Part wanted: the link between a robot arm's base joint and its shoulder. It turns with the joint and lets the arm's cables through.

Datum: the joint's axis and the top of its Ø30 hub; x forward.

- Hub: six M3 threads on Ø20, the first 30° from x. A Ø3 dowel at x = 10 stands 3 mm proud.
- Cables rise through the centre, out of a bush with a flange Ø11.3 and 0.7 high, and a neck Ø8.9 that ends 3 mm above the hub's top. They leave upward at y = −21.
- The shoulder's flat seat lies 11 mm above the hub's top. It has four M4 screws at x = ±35.5, y = ±8, and two Ø3 dowels at x = ±35.5, y = 0.
- The fixed base is 2 mm below the hub's top.
- Peak load: 16.6 N m, about the axis and as tilt about y.
- 20 a year.

The part is a Ø86 x 12 disc of 6061-T6. It is turned first, so that the hub's recess runs true, then drilled and milled.

A Ø30 recess, 1 mm deep, centres it on the hub and leaves 1 mm over the base. From above, a Ø26.5 pocket goes down to a 3 mm floor. The M3 heads sit in it below the shoulder's seat. A small recess under the floor takes the bush's flange.

Full torque on the hub's dowel is 16.6 / 0.010 = 1,660 N. Over 3 x 3 mm of floor that is 184 MPa, without counting the screws' grip.

The shoulder's screws go into M4 threads through the full 12 mm. Tilt acts across their 71 mm spacing: 16.6 / 0.071 = 234 N for two screws.

A slot 13 mm wide and 8 mm deep leads the cables from the centre out to y = −28, without cutting the floor.

CAD program (FreeCAD, mm):

```python
"""Turntable. z = 0 is its underside, 1 mm below the hub's top."""

import math
import FreeCAD as App
import Part
from FreeCAD import Vector

TURNTABLE_D = 86
TURNTABLE_T = 12
LUG_SCREWS = (71, 16)
CABLE_SLOT = 13
BUSH_FLANGE = (3.5, 0.8)
PIN = 3
TIGHT = 0.02
CLEAR = {2: 2.2, 3: 3.4, 4: 4.5, 5: 5.5, 6: 6.6, 8: 9}


class Cartridge:
    """The sizes of one joint drive. z = 0 is the outer face of its output bearing; reducer, motor, brake and both encoder rings follow toward -z."""

    def __init__(self, hub, hub_circle, hub_holes, pin, tube):
        self.hub = hub
        self.hub_circle = hub_circle
        self.hub_holes = hub_holes
        self.pin = pin
        self.tube = tube


LARGE = Cartridge(  # axes 1 to 3
    hub=30, hub_circle=20, hub_holes=6, pin=(10, 0), tube=(8, 7))
Z = Vector(0, 0, 1)


def circle_of(diameter, count, start=0.0):
    return [(diameter / 2 * math.cos(a), diameter / 2 * math.sin(a)) for a in (math.radians(start + k * 360 / count) for k in range(count))]


def grid(width, height):
    return [(s * width / 2, t * height / 2) for s in (-1, 1) for t in (-1, 1)]


def lathe(*corners):
    """A turned body about z through corners (diameter, z) or (diameter, z, chamfer)."""
    points = []
    for k, (diameter, z, *size) in enumerate(corners):
        corner = Vector(diameter / 2, 0, z)
        if size:
            for other in (corners[k - 1], corners[(k + 1) % len(corners)]):
                way = Vector(other[0] / 2, 0, other[1]) - corner
                way.normalize()
                points.append(corner + way * size[0])
        else:
            points.append(corner)
    profile = Part.Face(Part.makePolygon(points + points[:1]))
    return profile.revolve(Vector(0, 0, 0), Z, 360)


def holes(shape, z, spots, diameter, depth, way=1):
    """Flat-ended holes into the face at height z that looks up, or down, at spots (x, y) on it."""
    for x, y in spots:
        shape = shape.cut(Part.makeCylinder(diameter / 2, depth, Vector(x, y, z), Z * -way))
    return shape


def window(shape, z, spot, width, height, radius, depth):
    """A rounded opening or pocket into the upper face at height z."""
    corner = Vector(spot[0] - width / 2, spot[1] - height / 2, z - depth)
    opening = Part.makeBox(width, height, depth, corner)
    upright = [e for e in opening.Edges if e.BoundBox.ZLength > depth / 2]
    return shape.cut(opening.makeFillet(radius, upright))


def hub_spots(c):
    return circle_of(c.hub_circle, c.hub_holes, 180 / c.hub_holes)


SHOULDER_DOWELS = [(s * LUG_SCREWS[0] / 2, 0) for s in (-1, 1)]

table = lathe((LARGE.tube[0] + 1, 1), (LARGE.hub, 1), (LARGE.hub, 0, 0.3), (TURNTABLE_D, 0, 0.5), (TURNTABLE_D, TURNTABLE_T, 1.5), (26.5, TURNTABLE_T), (26.5, 4), (LARGE.tube[0] + 1, 4))
table = holes(table, 0, [(0, 0)], LARGE.tube[0] + BUSH_FLANGE[0], 1 + BUSH_FLANGE[1], way=-1)
table = holes(table, TURNTABLE_T, hub_spots(LARGE), CLEAR[3], TURNTABLE_T)
table = holes(table, TURNTABLE_T, [LARGE.pin], PIN + 0.05, TURNTABLE_T)
table = holes(table, TURNTABLE_T, grid(*LUG_SCREWS), 4, TURNTABLE_T)
table = holes(table, TURNTABLE_T, SHOULDER_DOWELS, 3 - TIGHT, 6)
table = window(table, TURNTABLE_T, (0, -14), CABLE_SLOT, 28, 4, 8)

result = table.removeSplitter()
Part.show(result)
```
